A gauge's pointer, 0.3 mm thick with a 2.8 mm hole, has to be fixed to its shaft by one push at the calibration pressure, at whatever angle is right, and then hold against 0.2 N·mm. Taking the shaft's end as datum, its nose tapers 1:15 from 1.01 mm diameter at the end to 1.16 mm; the pointer's back lies 1.0 mm in front, the window 3.5 mm in front, and the dial's front face 1.0 mm behind, with a 3.4 mm hole. The push must stay near 120 N to spare the gear train behind; 200,000 a year.

A taper grips at any angle, so the hub has a bore with the shaft's own 1:15 taper, 1.1 mm at the mouth. It wedges over the last 1.5 mm of the nose. The bore is 2.2 mm deep, which leaves 0.7 mm beyond the shaft's end.

The sleeve round it is only 1.6 mm in diameter, a 0.25 mm wall. An interference of 0.01 mm stretches that wall by almost 1 percent, past its yield, so the force levels off instead of climbing with small errors in size. About 120 N is my estimate, to be tested. The sleeve passes through the dial's hole with 0.9 mm to spare.

A 4.5 mm head holds the pointer from the front, and a rim is staked against its back. Brass C260 is cold headed, with a ground pin forming the taper, so no drilling is needed.

The part in FreeCAD (millimetres):

```python
"""Pointer hub.

z runs forward from the sleeve's mouth, which lies 1.5 mm behind the shaft's end.
POINTER_Z and HUB_Z are counted from the back of the gauge's case.
"""

import FreeCAD as App
import Part
from FreeCAD import Vector

POINTER_T, POINTER_Z, POINTER_HOLE = 0.3, 23, 2.8
HUB_D, DIMPLE_D = 4.5, 0.9
HUB_Z, HUB_BORE, HUB_DEPTH = 20.5, 1.1, 2.2
TAPER = 1 / 15
STAKE_H = 0.3
STAKE_PLAY = 0.1
HUB = [(1.6, POINTER_Z - HUB_Z - STAKE_H), (3.5, STAKE_H), (POINTER_HOLE - STAKE_PLAY, POINTER_T), (HUB_D, 0.9)]


def stepped(steps, edge=0.1):
    """A round piece standing on z = 0, with both ends chamfered."""
    cylinders = []
    z = 0
    for diameter, length in steps:
        cylinders.append(Part.makeCylinder(diameter / 2, length, Vector(0, 0, z)))
        z += length
    piece = cylinders[0].multiFuse(cylinders[1:]).removeSplitter()
    rims = sorted([e for e in piece.Edges if isinstance(e.Curve, Part.Circle)], key=lambda e: e.CenterOfMass.z)
    return piece.makeChamfer(edge, [rims[0], rims[-1]])


steps = HUB

hub = stepped(steps)
hub = hub.cut(Part.makeCone(HUB_BORE / 2, (HUB_BORE - TAPER * HUB_DEPTH) / 2, HUB_DEPTH))
top = sum(length for diameter, length in steps)
hub = hub.cut(Part.makeCone(0, DIMPLE_D / 2, 0.3 * DIMPLE_D, Vector(0, 0, top - 0.3 * DIMPLE_D)))

result = hub
Part.show(result)
```
